Design the piece that holds a small gear motor down on a robot's circuit board. Datum: board top, midway between the two screw holes; x along the shaft toward the wheel.

- The motor lies on the board from x = -13.3 to 10.7. It is 12 wide and 10 high. The can, behind x = 1.7, has rounded sides of 12 mm diameter. The open gearbox has square plates at x = 1.7 to 2.7 and 5.1 to 6.1.
- Board 1.6 thick, with 2.2 mm holes at y = ±9.4 for M2 screws from below.
- In use the motor must not rattle or turn. If someone leans on the robot, the wheel at x = 18.7 is pushed up with 33 N; the motor may rock but must not come loose.
- Pressing the wheel on pushes the shaft inward with about 25 N.
- Parts on the board leave 15 mm free to each side of the shaft.
- 60,000 a year, used indoors.

Motor height and moulded height both vary, so a bracket made to exact size would sometimes be loose. I let it work as a spring. A rib 2.4 mm wide under the 1.15 mm roof sits 9.88 mm above the feet, and the motor is 10 mm high. The feet start 0.12 mm off the board, and the screws draw them down.

That clamps with an estimated 40 N when new. The motor then stays seated until the wheel pushes up with 40 x 13.3/32 = 17 N; at 33 N it rocks against the roof, whose hold is to be tested. ABS relaxes when it is held bent: over the years the clamp may sink to about 20 N, and the motor then rocks from 20 x 13.3/32 = 8 N, still more than the loaded robot weighs.

The roof bends most where it meets the walls. At 33 N it takes about 33 x 32/13.3 = 79 N, which makes some 37 MPa at its ends, and ABS yields at about 40 MPa; a sharp inner corner would at least treble the stress locally and could crack. Both corners therefore have a 0.3 mm radius, which the gearbox's square plates clear by 0.09 mm; 0.5 mm would leave them no room. The radius still leaves about 1.8 times the stress in its skin, 37 x 1.8 = 67 MPa, so the ABS may yield a little there at 33 N, and the test must show that it doesn't crack.

Crush ribs, 0.05 mm tight on each side, centre the can and the gearbox's middle plate. Along the shaft, a wedge in front of the rear plate and two corner ribs behind it trap that plate; the rounded can leaves room for the ribs.

ABS is stiff enough and moulds in one pull from the foot. The 7.6 mm ears have 3 mm bores for M2 threaded inserts, since the screws need metal threads.

The model, in CadQuery:

```python
"""Motor bracket. The motor's shaft points to +x. Heights count from the feet, which the screws draw down on the board; the roof is drawn unsprung."""

from math import radians, tan
import cadquery as cq

SIDES = (1, -1)  # the + side of an axis, then the - side
DRAFT, SHUT_OFF = 0.6, 3  # degrees: on moulded walls, and where a mould's halves close on each other
MOTOR_W = 12
MOTOR_H = 10
GEARBOX_L = 9
GEAR_PLATE_T = 1
MOTOR_X = 37  # the gearbox's front; this and BRACKET_X, the screw holes' place, count from the robot's middle
BRACKET_X, BRACKET_L, BRACKET_H, BRACKET_WALL, BRACKET_PLAY, BRACKET_EDGE_R = 26.3, 14.7, 11.3, 1.3, 0.15, 1.3
ROOF_CORNER_R = 0.3  # inside, where the sprung roof meets the walls and bends most; the gearbox's square plates just clear it
SADDLE_W, SADDLE_GRIP = 2.4, 0.12  # a rib under the roof holds the feet this far off the board; the screws spring the roof, which clamps the motor with about 40 N when new
SIDE_RIB_D, SIDE_RIB_X, SIDE_RIB_GRIP = 1, (-5.5, 5.6), 0.05  # crush ribs that centre the can and the gearbox
EAR_Y, EAR_D, EAR_H = 9.4, 7.6, 4.4
KEY_T, KEY_H, KEY_LEAD = 1, 0.8, 0.3  # a wedge holds the gearbox's rear plate against two corner ribs
INSERT_D = 3


def mirrored(half):
    """A whole outline from its half at positive x."""
    return half + [(-x, y) for x, y in reversed(half)]


def bracket_tunnel():
    """Section of the motor's room in its bracket, across x."""
    half = MOTOR_W / 2 + BRACKET_PLAY
    return mirrored([(half + MOTOR_H * tan(radians(DRAFT)), 0), (half, MOTOR_H + BRACKET_PLAY)])


def bracket_side():
    """The bracket's outline, seen along y; the ends lean, since the mould's halves close on each other there"""
    return mirrored([(BRACKET_L / 2, 0), (BRACKET_L / 2 - BRACKET_H * tan(radians(SHUT_OFF)), BRACKET_H)])


roof, plate_back = MOTOR_H + BRACKET_PLAY, MOTOR_X - GEARBOX_L - BRACKET_X
plate_front, rib_y = plate_back + GEAR_PLATE_T, MOTOR_W / 2 - SIDE_RIB_GRIP + SIDE_RIB_D / 2

bracket = (
    cq.Workplane("XY")
    .rect(BRACKET_L, MOTOR_W + 2 * (BRACKET_PLAY + BRACKET_WALL))
    .extrude(BRACKET_H, taper=DRAFT)
    .faces(">Z").edges("|X").fillet(BRACKET_EDGE_R)
)
ears = cq.Workplane("XY").slot2D(2 * EAR_Y + EAR_D, EAR_D, 90).extrude(EAR_H, taper=2 * DRAFT)
tunnel = (
    cq.Workplane("YZ")
    .polyline(bracket_tunnel()).close()
    .extrude(BRACKET_L, both=True)
    .faces(">Z").edges("|X").fillet(ROOF_CORNER_R)
)
saddle = (
    cq.Workplane("YZ")
    .polyline(mirrored([(SADDLE_W / 2, MOTOR_H - SADDLE_GRIP), (SADDLE_W / 2 + SADDLE_GRIP + BRACKET_PLAY, roof)])).close()
    .extrude(BRACKET_L / 2, both=True)
)
side = cq.Workplane("XZ").polyline(bracket_side()).close().extrude(EAR_Y + EAR_D, both=True)
bracket = bracket.union(ears).cut(tunnel).union(saddle).intersect(side)

# the wedge drops in ahead of the gearbox's rear plate
wedge = (
    cq.Workplane("XZ")
    .polyline([(plate_front, roof), (plate_front, MOTOR_H - SADDLE_GRIP), (plate_front + KEY_LEAD, MOTOR_H - KEY_H),
               (plate_front + KEY_T, MOTOR_H - KEY_H), (plate_front + KEY_T, roof)]).close()
    .extrude(MOTOR_W / 4, both=True)
)
bracket = bracket.union(wedge)

for s in SIDES:  # corner ribs behind it, over the can's shoulders
    corner_rib = (
        cq.Workplane("YZ").workplane(offset=plate_back)
        .polyline([(s * (MOTOR_W / 2 + 0.3), MOTOR_H + 0.3), (s * (MOTOR_W / 2 - 2.4), MOTOR_H + 0.3), (s * (MOTOR_W / 2 + 0.3), MOTOR_H - 2.4)]).close()
        .extrude(-KEY_T)
    )
    bracket = bracket.union(corner_rib)

rib_z = MOTOR_H / 2 - 1
side_rib = (
    cq.Workplane("XZ")
    .moveTo(0, rib_z - 2)
    .lineTo(SIDE_RIB_D / 8, rib_z - 2)
    .lineTo(SIDE_RIB_D / 2, rib_z)  # lead-in
    .lineTo(SIDE_RIB_D / 2, roof)
    .lineTo(0, roof)
    .close()
    .revolve(360, (0, 0, 0), (0, 1, 0))
)
for x in SIDE_RIB_X:
    for s in SIDES:
        bracket = bracket.union(side_rib.translate((x, s * rib_y, 0)))

inserts = cq.Workplane("XY").pushPoints([(0, s * EAR_Y) for s in SIDES]).circle(INSERT_D / 2).extrude(EAR_H)
result = bracket.cut(inserts)
```
